Labware sits in a row of nests on a laboratory machine's deck and must always lie against the right-hand wall of its nest. A bar at the left of each nest does the pushing. Its other side is the wall for the nest before it, if there is one.

- Pocket in the deck for the bar: 9.03 x 82.4 mm, 1.5 mm deep, corners 3 mm. The leftmost is open at the deck's end.
- Nests are 128.2 mm long at a pitch of 137.2 mm.
- Labware: base 127.76 mm long. Its flange may be only 2.41 mm high, measured from the nest's floor.
- Pushing elements: three bought ball plungers, M4 x 9 mm, slotted, ball 0.8 mm out, 4 to 9 N each.
- Staff drop the ware in from above with one hand, so it must find its way.
- Nothing but the balls may stand out into either nest.
- Splashes, and daily wiping with 70% ethanol.
- Five per machine, 1,500 a year.

The pitch leaves 137.2 - 128.2 = 9 mm between nests, and the plungers are 9 mm long. So the bar is 9 mm wide and tapped M4 right through. Each plunger ends flush on both sides, with only its ball in the nest.

The holes lie 3.7 mm above the bar's underside. With 1.5 mm of that in the pocket, the balls press 2.2 mm over the floor, still on the lowest flange. They stand 25 mm apart.

The bar is 82 mm long with 3 mm corners to suit the pocket, which locates it. Two M3 screws hold it down, midway between the plungers, where 7.5 mm of metal remains between head recess and plunger hole. Their heads are sunk 3.3 mm, clear of the ware.

It is 9 mm high, so 7.5 mm shows, and the top edges have a 0.8 mm chamfer to lead the ware in. The bars are milled from aluminium 6061, tapped in a jig, tumbled and anodised.

The model, in OpenSCAD:

```openscad
// Nest bar.

$fn = 96;
eps = 0.01;

function row(count, pitch, middle = 0) =
    [for (k = [0 : count - 1]) middle + (k - (count - 1) / 2) * pitch];

CLEAR = 3.4;      // M3
HEAD_ROOM = 6;    // M3
BAR_W = 9;
BAR_L = 82;
BAR_H = 9;
BAR_R = 3;
LEAD_IN = 0.8;
BAR_SEAT = 1.5;
PLUNGERS = row(3, 25);
PLUNGER_D = 4;
PLUNGER_Z = 2.2;
BAR_SCREWS = [-12.5, 12.5];
M3_SINK = 3.3;

// Hole down from z = 0, open at the top
module drill(d, depth) {
    translate([0, 0, -depth])
        cylinder(d = d, h = depth + eps);
}

module counterbore(sink, depth) {
    drill(CLEAR, depth);
    drill(HEAD_ROOM, sink);
}

// Rounded bar with a chamfer around its top
module blank() {
    hull()
        for (x = [-1, 1], y = [-1, 1])
            translate([x * (BAR_W / 2 - BAR_R), y * (BAR_L / 2 - BAR_R), 0]) {
                cylinder(r = BAR_R, h = BAR_H - LEAD_IN);
                cylinder(r = BAR_R - LEAD_IN, h = BAR_H);
            }
}

module bar() {
    difference() {
        blank();
        for (y = BAR_SCREWS)
            translate([0, y, BAR_H])
                counterbore(M3_SINK, BAR_H + eps);
        for (y = PLUNGERS)
            translate([BAR_W / 2, y, BAR_SEAT + PLUNGER_Z])
                rotate([0, 90, 0])
                    drill(PLUNGER_D, BAR_W + eps);
    }
}

bar();
```
